Grinding dust must not reach the switchgear behind a cabinet door, so a seal is wanted between the door and its frame. Measured rearward (y) from the cabinet's top front edge and up (z) from the floor, the frame's opening spans y = 52 to 575 and z = 60 to 730 mm; the door covers y = 44 to 583 and z = 52 to 738, and two cam latches hold its inner face 1 mm from the frame's flat face. The door is opened by hand for service, with no tool but a screwdriver for the latches, and the shop builds 60 machines a year.

The gap is only 1 mm and the latches are turned by hand, so the seal has to be soft. I use foam 1.5 mm thick: the closed door squeezes it by 0.5 mm, a third of its thickness, which also takes up small waves in the two sheets.

The ring is 8 mm wide. Its inner edge follows the frame's opening and its outer edge the door's outline, so it uses the whole overlap and nothing stands out past the door to be torn.

It is laser cut in one piece from sheet. A strip laid round the frame would need at least one butt joint, and dust would find it. The corners have a radius of 4 mm. There are no holes, as the ring is glued to the frame, where it stays put while the door swings.

The model, in CadQuery:

```python
"""Door seal."""

import cadquery as cq

SHEET = 3
CABINET_HALF = 508
INSIDE_HALF = CABINET_HALF - SHEET
OPENING_Y, OPENING_Z = (42, 585), (50, 740)
DOOR_GAP, REBATE, SEAL = 2, 10, 1.5


def block(xs, ys, zs, r):
    """A block between limits, with its edges along x rounded to r."""
    return (
        cq.Workplane("XY")
        .box(xs[1] - xs[0], ys[1] - ys[0], zs[1] - zs[0], centered=False)
        .edges("|X")
        .fillet(r)
        .translate((xs[0], ys[0], zs[0]))
    )


def grown(span, by):
    return (span[0] - by, span[1] + by)


xs = (INSIDE_HALF, INSIDE_HALF + SEAL)
outside = -DOOR_GAP

ring = block(xs, grown(OPENING_Y, outside), grown(OPENING_Z, outside), r=4).cut(
    block(xs, grown(OPENING_Y, -REBATE), grown(OPENING_Z, -REBATE), r=4)
)

result = ring
```
